The sheet-metal tray of a milling machine has to lie flat on a welded table, 1060 mm wide, whose cross tubes are 60 mm wide with 3 mm walls and are not flat enough as welded. One of these parts lies along each of seven cross tubes and gives the tray its true seat. M6 screws or work-holding studs go through the tray every 220 mm, five across, the middle one on the table's centreline. Together the seven carry 150 kg of work, in coolant; that makes 210 parts a year.

Machining the tubes themselves would thin a 3 mm wall, so the true surface needs metal of its own. I weld a flat bar on each tube and mill and grind all seven in one setting. The bar starts at 8 mm; 3.5 mm is stock for the distortion of the welded table, and 4.5 mm remains.

It is 60 mm wide like the tube, and 1060 mm long, so the tray is also supported over the table's edges. The weight is no issue: 1500 N over seven bars is little more than 200 N each.

The studs hold work, so thread depth counts. The five M6 holes are tapped through the bar and the tube wall together, which gives 4.5 + 3 = 7.5 mm of thread. S235 welds to the tubes without trouble.

The part in FreeCAD (millimetres):

```python
"""Table land."""

import FreeCAD as App
import Part
from FreeCAD import Vector

UP = Vector(0, 0, 1)
STOCK = 3.5
TABLE_W = 1060
TUBE_W = 60
LAND_T = 8 - STOCK
TRAY_SCREW_X = (-440, -220, 0, 220, 440)  # collar studs in place of some of these screws hold the work; the collar presses on the tray the seal that otherwise lies under the screw's head


def drill(shape, holes, d, depth):
    """Cut holes that go down from the given points."""
    return shape.cut([Part.makeCylinder(d / 2, depth, p, -UP) for p in holes])


LAND_HOLES = [Vector(x, 0, LAND_T) for x in TRAY_SCREW_X]


def make_table_land():
    land = Part.makeBox(TABLE_W, TUBE_W, LAND_T, Vector(-TABLE_W / 2, -TUBE_W / 2, 0))
    return drill(land, LAND_HOLES, 6, LAND_T)


result = make_table_land()
Part.show(result)
```
